For 60 robots a year, two each, we need the end piece of a pneumatic balancer's piston rod. The rod is 20 mm across and has an M12 thread in its end, 22 mm deep. Measured from the rod's end face, the axis of a 16 mm cross pin lies 19 mm out. The pin carries a bought plain bush, 16 × 18 × 15 mm, and leaves 16.4 mm between its shoulders.

The rod pushes on the pin with up to 3.5 kN and swings around it as the arm moves. It is never asked to pull. The piece must be easy to tighten on the rod with an ordinary spanner. It works inside a dry housing.

The push should go straight from the rod's end face into the pin, without resting on the thread. So the piece has a shoulder that sits on the rod, and an M12 stud 20 mm long, relieved behind the shoulder so that it screws right home. The shoulder covers about 168 mm² of the rod's face, and 3.5 kN makes 21 MPa there. C45 steel takes that easily.

The body is turned to 30 mm and flatted to 16 mm over its whole length. The flats do two jobs: they fit the 16.4 mm between the pin's shoulders, and they take a 16 mm spanner.

The bush's 18 mm bore is drilled and reamed through the flats in a jig, 19 mm from the shoulder. That leaves 10 mm of metal on the loaded side and 5 mm at the free end, which carries nothing while the rod only pushes.

The part in build123d (millimetres):

```python
"""Balancer eye. Screws into the piston rod, whose end is the origin."""

from build123d import *

PITCH_OF = {3: 0.5, 4: 0.7, 5: 0.8, 6: 1, 8: 1.25, 10: 1.5, 12: 1.75, 16: 2, 20: 2.5, 32: 1.5, 45: 1.5}
BALANCER_EYE = 16
BALANCER_NOSE = 19
EYE_R = 14
EYE_BUSH = (16, 18, 15)
ON_FLOOR, HANGING = (Align.CENTER, Align.CENTER, Align.MIN), (Align.CENTER, Align.CENTER, Align.MAX)


def radial(r, angle, z):
    """On a cylinder about z, pointing outward."""
    return Rot(0, 0, angle) * Pos(r, 0, z) * Rot(0, 90, 0)


def drill(spots, d, depth):
    with Locations(*spots):
        Cylinder(d / 2, depth, align=HANGING, mode=Mode.SUBTRACT)


def spin(points):
    with BuildSketch(Plane.XZ, mode=Mode.PRIVATE) as half:
        Polygon(*points, align=None)
    revolve(half.sketch, Axis.Z)


def turn(start, outside, bore=(), edge=0.5):
    """A stepped round body from z = start. Each step is (diameter, the z at which it ends); outer corners are chamfered."""
    def stairs(steps):
        return [p for (d, z), z0 in zip(steps, [start] + [z for _, z in steps]) for p in (Vector(d / 2, z0), Vector(d / 2, z))]
    ring = stairs(outside) + stairs(bore or [(0, outside[-1][1])])[::-1]
    points = []
    for before, here, after in zip(ring[-1:] + ring, ring, ring[1:] + ring[:1]):
        back, on = before - here, after - here
        size = min(edge, 0.4 * back.length, 0.4 * on.length)
        points += [here + back.normalized() * size, here + on.normalized() * size] if size and here.X and on.cross(back).Z > 0 else [here]
    spin([(p.X, p.Y) for p in points])


def stud(d, shoulder, end):
    """The steps of a thread that stands out from a shoulder, with its relief (DIN 76)."""
    relief = (round(d - 1.5 * PITCH_OF[d], 1), 2 * PITCH_OF[d])
    return [(relief[0], shoulder + relief[1]), (d, end)] if end > shoulder else [(d, shoulder - relief[1]), (relief[0], shoulder)]


def spanner_flats(size, z0, z1):
    with Locations(*[radial(size / 2, a, (z0 + z1) / 2) for a in (0, 180)]):
        Box(z1 - z0, 60, 20, align=ON_FLOOR, mode=Mode.SUBTRACT)


with BuildPart() as eye:
    turn(-20, [*stud(12, 0, -20), (2 * EYE_R + 2, BALANCER_NOSE + EYE_R)])
    spanner_flats(BALANCER_EYE, -1, BALANCER_NOSE + EYE_R + 1)
    drill([radial(EYE_R, 0, BALANCER_NOSE)], EYE_BUSH[1], 2 * EYE_R)

result = eye.part
```
